The smallest drawer of a switchboard needs a front panel that carries its handle and instruments. Datum: the panel's lower left corner, seen from the front; sizes in mm.

- The drawer's bay is 160 high. Seams of 4 to the neighbours above, below and on the right make the panel 586 × 156.
- The face lies 22 in front of the frame. Pushed home, the drawer must stop against the frame.
- Two pulls, each with two M5 screws, at x = 42 and 544, z = 18 and 138. The screws come from the drawer's sides behind. Pull up to 200 N.
- Rotary handle on an 8 square shaft at 235 / 94; two 4.8 screws 26 to each side.
- Instrument plate 162 × 106, centred at 429 / 86, with 3.5 screws 44 above and below its centre. An ammeter and a 230 V lamp reach through behind it.
- Painted, indoor. 200 a year.

The panel is also the drawer's end stop, so its flanges are 22 mm deep: their edges meet the frame when the face is in line. It is a pan of 2 mm DC01, flanged on all four sides, with the side flanges lapping over the ends of the others.

The pull's screws pass through 5.5 mm holes and clamp the sheet between pull and drawer side. The 200 N therefore goes straight into the sides and does not bend the panel.

One window of 150 × 70 mm serves both instruments, as the plate in front has the exact cut-outs. The plate laps it by 6 mm at the sides and by 18 mm above and below, where its screws go through 4 mm holes. A 25 mm hole clears the handle's shaft.

At 200 a year a punching die would not pay. The laser cuts all openings in the flat sheet before folding, and powder coat follows.

The panel carries a 230 V lamp, but its fixings don't earth it: the powder coat parts it from the drawer's sides, and every screw through it ends in plastic. A loose lamp wire could make it live. It therefore has an M6 weld stud, 12 mm long, on its back at 300 / 30, for a 2.5 mm² lead to the drawer's earth. The stud is welded on after folding, and a cap keeps its thread and seat free of paint. The lead, with a ring and nut for M6, is asked of the designer of the drawer's wiring.

The part in build123d (millimetres):

```python
"""Drawer front 160. The panel's lower left corner lies at x = 10, y = 2; y runs up the panel, and its face is z = 0."""

from build123d import *

Z = Vector(0, 0, 1)
SHEET = 2
CLEAR_4_8 = 5.5
FACE_Y = -22
SEAM = 4
DOOR_EDGE, COLUMN_SEAM = 10, 598
UNIT_W = COLUMN_SEAM - SEAM / 2 - DOOR_EDGE
UNIT_X = DOOR_EDGE + UNIT_W / 2
PULL_XS, PULL_Z, PULL_PITCH = (UNIT_X - 251, UNIT_X + 251), 80, 120
PULL_ZS = (PULL_Z - PULL_PITCH / 2, PULL_Z + PULL_PITCH / 2)
SHAFT_X = 245
DIAL_SCREW = 26
PLATE_X = 439
PLATE_W = 162
PLATE_BOSS = 9
DOWN = (Align.CENTER, Align.CENTER, Align.MAX)
STUD, STUD_L, STUD_FLANGE = 6, 12, (7.5, 1)  # the flange across and long
STUD_AT = (DOOR_EDGE + 300, SEAM / 2 + 30)

class LIGHT:
    """What follows from the 250 A breaker: the shaft's height, and the instrument plate's size and middle."""
    z, plate_h, plate_z = 96, 106, 88


def block(x0, y0, z0, x1, y1, z1, mode=Mode.ADD):
    """A box between two corners."""
    with Locations(((x0 + x1) / 2, (y0 + y1) / 2, (z0 + z1) / 2)):
        Box(abs(x1 - x0), abs(y1 - y0), abs(z1 - z0), mode=mode)


def about(x, y, width, height):
    """The corners of a rectangle with its middle at x, y."""
    return x - width / 2, y - height / 2, x + width / 2, y + height / 2


def patches(boxes, radius=0, z=0):
    """A sketch of rectangles, each given by two corners."""
    with BuildSketch(Plane.XY.offset(z)) as sketch:
        for x0, y0, x1, y1 in boxes:
            with Locations(((x0 + x1) / 2, (y0 + y1) / 2)):
                RectangleRounded(x1 - x0, y1 - y0, radius) if radius else Rectangle(x1 - x0, y1 - y0)
    return sketch.sketch


def windows(boxes, radius=0, depth=30):
    extrude(patches(boxes, radius, -depth), 2 * depth, mode=Mode.SUBTRACT)


def drill(diameter, points, plane=Plane.XY, depth=30):
    """Holes that reach depth to both sides of a plane."""
    with Locations(plane), Locations(*points):
        Cylinder(diameter / 2, 2 * depth, mode=Mode.SUBTRACT)


def flange(start, end, height, t, outer):
    """A square bend of that outer radius with its leg, on the edge from start to end of a flat that lies to its left."""
    run = Vector(end) - Vector(start)
    with BuildSketch(Plane(start, run.cross(Z), run)) as section:
        with Locations((0, outer)):
            Circle(outer)
            Circle(outer - t, mode=Mode.SUBTRACT)
        Rectangle(outer, outer, align=Align.MIN, mode=Mode.INTERSECT)
        with Locations((outer - t, outer)):
            Rectangle(t, height - outer, align=Align.MIN)
    extrude(section.sketch, run.length)


def pan(x0, y0, x1, y1, t, left=0, right=0, low=0, high=0, radius=None):
    """A sheet of these outside sizes, with a flange of the given height on each named edge; the inside radius is t unless given."""
    outer = (radius or t) + t
    x0, y0, x1, y1 = x0 + outer * bool(left), y0 + outer * bool(low), x1 - outer * bool(right), y1 - outer * bool(high)
    block(x0, y0, -t, x1, y1, 0)
    corners = [(x0, y0), (x1, y0), (x1, y1), (x0, y1), (x0, y0)]
    for start, end, height in zip(corners, corners[1:], (low, right, high, left)):
        if height:
            flange(start, end, height, t, outer)


def closed_pan(x0, y0, x1, y1, depth):
    """A pan whose side flanges lap over the ends of the other two."""
    pan(x0, y0, x1, y1, SHEET, depth, depth, depth, depth)
    for x in (x0, x1 - SHEET):
        block(x, y0, -depth, x + SHEET, y1, -2.5 * SHEET)
    for y in (y0, y1 - SHEET):
        block(x0 + SHEET + 0.4, y, -depth, x1 - SHEET - 0.4, y + SHEET, -2.5 * SHEET)


def plate_screws(frame):
    return [(0, side * (frame.plate_h / 2 - PLATE_BOSS)) for side in (-1, 1)]


height = 160
frame = LIGHT

with BuildPart() as part:
    closed_pan(DOOR_EDGE, SEAM / 2, DOOR_EDGE + UNIT_W, height - SEAM / 2, -FACE_Y)
    windows([about(PLATE_X, frame.plate_z, PLATE_W - 12, frame.plate_h - 4 * PLATE_BOSS)], 2)
    drill(4, [(PLATE_X + x, frame.plate_z + z) for x, z in plate_screws(frame)])
    drill(CLEAR_4_8, [*((x, z) for x in PULL_XS for z in PULL_ZS), *((SHAFT_X + side * DIAL_SCREW, frame.z) for side in (-1, 1))])
    drill(25, [(SHAFT_X, frame.z)])
    with Locations((*STUD_AT, -SHEET)):  # earth stud, welded to the back and capped while the panel is painted
        Cylinder(STUD_FLANGE[0] / 2, STUD_FLANGE[1], align=DOWN)
        Cylinder(STUD / 2, STUD_L, align=DOWN)

result = part.part
```
